The brush roller of a robot vacuum is driven by a small motor through a toothed belt. Design the pulley on the motor's shaft. Distances are from the motor's front face.

- Shaft: knurled steel, 2.3 mm, ending at 13.6 mm.
- Belt: 2GT (2 mm pitch), 4 mm wide, running from 8.6 to 12.6 mm. It needs 12 grooves here. The other pulley has 32, at 26.2 mm between centres, with a flange on the belt's motor side only.
- The belt is slipped on after both pulleys are in place.
- The motor's screw heads reach 4.1 mm; the cover's inner face is at 14.2 mm. The case leaves a radius of 11 mm.
- 8,000 rpm; 7 mN m in normal running, 35 mN m when the roller jams.
- Some dust; no service in the product's life.
- 60,000 a year.

Twelve grooves at 2 mm pitch leave a body only 7.1 mm across. Acetal moulds such small grooves cleanly, slides well against the belt and needs no machining at this volume.

The grooves are 0.76 mm deep with rounded mouths, so the belt's teeth enter without catching. About 152° of wrap keeps five teeth engaged. A jam pulls 35 mN m / 3.8 mm = 9 N, under 2 N a tooth.

The toothed part is 6.2 mm long, from 6.8 to 13.0 mm, so a belt that wanders stays on it. One flange, 9.7 mm across and 0.9 mm thick, stands on the cover's side. With the other pulley's flange on the motor's side, the belt is held both ways, yet it can still be slipped on. The flange ends 0.3 mm short of the cover.

The bore is 2.24 mm, a 0.06 mm press on the knurled shaft, with a small lead-in at its mouth. About 1.7 mm of plastic remains under each groove.

The part in CadQuery (millimetres):

```python
"""Motor pulley. The motor's front face is at z = 80, and its shaft points along +z."""

from math import acos, cos, degrees, hypot, pi, radians, sin
import cadquery as cq


def polar(radius, angle, centre=(0, 0)):
    return centre[0] + radius * cos(radians(angle)), centre[1] + radius * sin(radians(angle))


TIGHT = 0.06
MOTOR_R = 12.2
PULLEYS = (12, 32)
BELT_PITCH = 2
PULLEY_R = [teeth * BELT_PITCH / (2 * pi) - 0.25 for teeth in PULLEYS]
BELT_X = 88.3

MOTORS = {  # can radius and length, shaft radius and length, screw size and pitch, radius and height of the front boss; sizes 370, 310 and 385
    "Wheel": (MOTOR_R, 30.8, 1, 6.8, 3, 17, 3.2, 1.5), "Side": (MOTOR_R, 18.4, 1, 6.6, 2, 17, 3.2, 1.5), "Roller": (13.85, 38, 1.15, 13.6, 2.5, 16, 5, 2.5),
}


def pulley_teeth(k, start, end):
    """Grooves for a 2GT belt: 0.76 deep, with flared flanks and round mouths."""
    root, mouth = (PULLEY_R[k] - 0.2, 0), (PULLEY_R[k] + 0.8, 0)
    flank = degrees(acos(0.56 - 0.76))
    groove = (
        cq.Workplane("XY", origin=(0, 0, start))
        .moveTo(*polar(0.76, flank, mouth))
        .lineTo(*polar(0.56, flank, root))
        .threePointArc(polar(0.56, 180, root), polar(0.56, -flank, root))
        .lineTo(*polar(0.76, -flank, mouth))
        .close()
        .extrude(end - start)
    )
    teeth = cq.Workplane("XY", origin=(0, 0, start)).circle(PULLEY_R[k]).extrude(end - start)
    for n in range(PULLEYS[k]):
        teeth = teeth.cut(groove.rotate((0, 0, 0), (0, 0, 1), n * 360 / PULLEYS[k]))
    return (
        teeth.edges("|Z")
        .filter(lambda e: abs(hypot(e.Center().x, e.Center().y) - PULLEY_R[k]) < 0.01)
        .fillet(0.15)
    )


teeth = pulley_teeth(0, BELT_X - 1.5, BELT_X + 4.7)
flange = cq.Workplane("XY", origin=(0, 0, BELT_X + 4.7)).circle(PULLEY_R[0] + 1.3).extrude(0.9)

# Shaft hole with a lead-in chamfer at the start
bore_r = MOTORS["Roller"][2] - TIGHT / 2
lead = 0.2
bore = (
    cq.Workplane("XZ")
    .polyline([
        (0, BELT_X - 1.5),
        (bore_r + lead, BELT_X - 1.5),
        (bore_r, BELT_X - 1.5 + lead),
        (bore_r, BELT_X + 5.6),
        (0, BELT_X + 5.6),
    ])
    .close()
    .revolve(360, (0, 0, 0), (0, 1, 0))
)

result = teeth.union(flange).cut(bore)
```
